Two rotors of a small drone turn anticlockwise seen from above, each with two of these folding blades, which makes 240,000 a year. A blade swings freely on a 1.6 mm steel pin, 6 mm from the rotor's axis, in a 2.8 mm gap between two hub plates; a fixed post on the rotor's axis leaves 3.8 mm from the pin. Spin throws the blade straight out. Each rotor must give about 0.53 N at 7,600 rpm in hover and 1 N at 10,500 rpm. The aircraft's body comes within 72 mm of the rotor's axis. Blades hit grass, walls and fingers, and should survive most of it. Larger rotors save battery, so the room should be used.

Impact decides the material: unfilled PA6 bends and springs back where a glass-filled or brittle plastic would snap. The blade is injection moulded, parted along its camber line.

It reaches 58.8 mm from the pin, so the rotor is 129.6 mm across and stays 7 mm clear of the body. The chord is widest, nearly 16 mm, about 14 mm from the pin. The blade's angle falls from about 21° there to 12° at 45 mm, because the outer part moves faster. Thickness drops from 1.4 to 0.7 mm at the tip, which keeps the mass close to the axis and so lowers the pull on the pin.

At 10,500 rpm its 0.78 g, centred 29 mm from the rotor's axis, pull with 27 N. The root is 2.6 mm thick, so the pin presses it with 27 / (1.6 × 2.6) = 6.5 MPa. It is 6.4 mm across, 0.6 mm short of the post, and has 0.1 mm of play above and below. The 1.72 mm hole lets it swing out freely.

The model, in FreeCAD:

```python
"""Anticlockwise blade."""

import math
import FreeCAD as App
import Part
from FreeCAD import Vector

ROOT_T = 2.6
ROOT_D = 6.4
RIVET_D = 1.6
BLADE = [  # from the pivot; leading edge y, z; trailing edge y, z; thickness
    (1, 2.7, 0, -2.7, 0, 2.4), (4, 3.2, 0.1, -3, -0.3, 2.3), (6.5, 5, 0.8, -4, -1.3, 1.9), (10, 7.2, 2, -6.8, -3.7, 1.5), (14, 7.4, 2.1, -7.2, -3.6, 1.4),
    (30, 5.6, 1.5, -6.6, -2.2, 1.15), (45, 3.8, 1, -5.9, -1, 0.95), (53, 2.9, 0.9, -5.6, -0.5, 0.85), (57, 1, 0.7, -5.8, -0.3, 0.8), (58.8, -2.5, 0.3, -5.4, -0.2, 0.7)]
BLADE_EDGE = 0.4
SIDES = (1, -1)


def eased(rows, count):
    """Rows at even steps, on curves that pass through the given ones and never overshoot them."""
    steps = [math.hypot(b[0] - a[0], max(abs(v - u) for u, v in zip(a[1:], b[1:]))) for a, b in zip(rows, rows[1:])]
    rates = [[(v - u) / h for u, v in zip(a, b)] for a, b, h in zip(rows, rows[1:], steps)]
    slopes = [rates[0], *([2 * p * q / (p + q) if p * q > 0 else 0 for p, q in zip(a, b)] for a, b in zip(rates, rates[1:])), rates[-1]]
    out = []
    for i in range(count):
        s, k = i * sum(steps) / (count - 1), 0
        while k < len(steps) - 1 and s > steps[k]:
            s, k = s - steps[k], k + 1
        t, h = s / steps[k], steps[k]
        out.append([(1 + 2 * t) * (1 - t) ** 2 * a + t * (1 - t) ** 2 * h * p + t * t * (3 - 2 * t) * b + t * t * (t - 1) * h * q
                    for a, b, p, q in zip(rows[k], rows[k + 1], slopes[k], slopes[k + 1])])
    return out


def bezier(*poles):
    curve = Part.BezierCurve()
    curve.setPoles(list(poles))
    return curve.toShape()


def blade_section(r, lead_y, lead_z, trail_y, trail_z, thick):
    """A cambered aerofoil with a round nose and a blunt tail."""
    lead, trail, up = Vector(r, lead_y, lead_z), Vector(r, trail_y, trail_z), Vector(0, 0, 1)
    camber, crest = min(r / 14, 1) * (lead_y - trail_y) * 0.07, lead + (trail - lead) * 0.45
    tail = [trail + up * (side * BLADE_EDGE / 2) for side in SIDES]
    faces = [bezier(lead, lead + up * (side * thick * 0.5), crest + up * (camber + side * thick * 0.75), end) for side, end in zip(SIDES, tail)]
    return Part.Wire([faces[0], Part.LineSegment(*tail).toShape(), faces[1]])


def blade_skin():
    # solid, not ruled, not closed, degree up to 8
    return Part.makeLoft([blade_section(*row) for row in eased(BLADE, 32)], True, False, False, 8)


def make_blade_ccw():
    root = Part.makeCylinder(ROOT_D / 2, ROOT_T, Vector(0, 0, -ROOT_T / 2))
    rivet_hole = Part.makeCylinder((RIVET_D + 0.12) / 2, ROOT_T + 2, Vector(0, 0, -ROOT_T / 2 - 1))
    return blade_skin().fuse(root).removeSplitter().cut(rivet_hole)


result = make_blade_ccw()
Part.show(result)
```
